Track tensioner of a small crawler: a stiff coil spring lets the front wheel give way when a stone gets into the track. This part seats the wheel end of that spring. Distances run back along the spring's axis from the yoke.
- Yoke: flat steel bridge, 81 × 40 × 10 mm, with a 13.5 mm hole; this part is welded to it.
- Spring: 70 mm outside, 42 mm inside; caged from 5 to 135 mm at 6.7 kN, rate 0.45 kN/mm.
- An M12 tie bolt runs through on the axis.
- The nut at the far end has a 39 mm spigot that reaches 50 mm into the spring.
- Recoil must stop, steel on steel, after 7 mm.
- The frame leaves 92 mm across.
- Wet grit; 80 pieces a year.

Two jobs share one turned piece: seat the spring and stop the recoil. The flange is 70 mm across, the spring's full width, and 5 mm thick. Where it overhangs the 40 mm yoke, it sees about 9,900 / (π × 39) × 8.5 × 6 / 5² = 165 MPa at full recoil.

From it a 39 mm spigot runs up inside the coils with 1.5 mm of room all round, so the spring can't bow sideways. It ends at 78 mm. The nut's spigot starts at 135 − 50 = 85 mm, which leaves the 7 mm of recoil. After that the two spigots meet and the coils are spared.

At the stop the spring pushes 6.7 + 7 × 0.45 = 9.9 kN. Through the spigot, with its 13 mm bore for the tie bolt, that would be only 9 MPa, so a hard blow has room. S355 bar welds to the yoke without trouble.

The part in OpenSCAD (millimetres):

```openscad
// Spring cup.

$fn = 96;

RECOIL = [-7, 0];
SPRING_D = 70;
SPRING_WIRE = 14;
SPRING_L = 130;
CUP_T = 5;
NUT_SPIGOT = 50;

SPRING_GUIDE = SPRING_D - 2 * SPRING_WIRE - 3;

top = CUP_T + SPRING_L + RECOIL[0] - NUT_SPIGOT;

// A round piece standing on z = 0, with chamfers c1 at the bottom and c2 at the top.
module turned(d, h, c1 = 0, c2 = 0) {
    rotate_extrude()
        polygon([
            [0, 0],
            [d / 2 - c1, 0],
            if (c1 > 0) [d / 2, c1],
            [d / 2, h - c2],
            if (c2 > 0) [d / 2 - c2, h],
            [0, h]
        ]);
}

difference() {
    union() {
        turned(SPRING_D, CUP_T, 0.5, 0.5);
        turned(SPRING_GUIDE, top, c2 = 1);
    }
    translate([0, 0, -1])
        cylinder(d = 13, h = top + 2);
}
```
